- The last piece of cloth on the back of a therapy glove's thumb: it covers the end joint and the nail. One per glove, 30,000 a year.
- Measured from its rear seam, which lies under the middle of a sewn foot and joins a cloth 26 mm wide.
- A plastic end cap is sewn on 18.5 mm further along. The joint between rests at 15° and moves from straight to 33°.
- The cap's tongue is 11 mm wide and reaches 14.5 mm past the cap's own centre. It presses on the nail, so cloth must lie under all of it.
- A sleeve for the thumb's tip is sewn along both side edges and round the front, where it closes.
- A separate tape carries the actuator's 13 N.
- Against skin, indoors.

Two things set the length: the bend and the tongue. From the rear seam to the cap's centre, the middle of the cloth measures 18.2 mm at the resting angle. Another 15 mm takes it 0.5 mm past the tongue, so no plastic edge reaches the nail. The blank is 33.2 mm long in all.

It keeps the neighbour's 26 mm width all the way, which gives the sleeve straight edges to be sewn to. The two front corners have a radius of 8.5 mm and follow the end of a thumb. Even there the cloth is wider than the tongue.

Knit-faced neoprene, 2 mm thick, pads the cap and bends freely at the joint. It carries little load, since the tape takes the pull. A steel-rule die cuts the whole outline in one stroke.

The model, in CadQuery:

```python
"""Thumb tip back, bent as it rests.

The clips named below snap onto the sewn feet and hold the actuator's bellows.
"""

import math
import cadquery as cq

SKIN = 2
THUMB_WIDE = 26
TIP_REACH = 15
TIP_ROUND = 8.5
KNUCKLE = (18.5, 15)
CLIP_LONG = 7

pitch, curl = KNUCKLE
bend_radius = (pitch - CLIP_LONG) / 2 / math.tan(math.radians(curl / 2))
straight = CLIP_LONG / 2 + TIP_REACH


def on_bend(share, depth=0, beyond=0):
    """A point (y, z) so far along the bend, so deep below the outer face, and so far beyond along the tangent."""
    angle = math.radians(curl * share)
    radius = bend_radius - depth
    return (
        CLIP_LONG / 2 + radius * math.sin(angle) + beyond * math.cos(angle),
        -bend_radius + radius * math.cos(angle) - beyond * math.sin(angle),
    )


result = (
    cq.Workplane("YZ")
    .moveTo(0, 0)
    .lineTo(*on_bend(0))
    .threePointArc(on_bend(0.5), on_bend(1))
    .lineTo(*on_bend(1, 0, straight))
    .lineTo(*on_bend(1, SKIN, straight))
    .lineTo(*on_bend(1, SKIN))
    .threePointArc(on_bend(0.5, SKIN), on_bend(0, SKIN))
    .lineTo(0, -SKIN)
    .close()
    .extrude(THUMB_WIDE / 2, both=True)
    .faces(">Y")
    .edges("not |X")
    .fillet(TIP_ROUND)
)
```
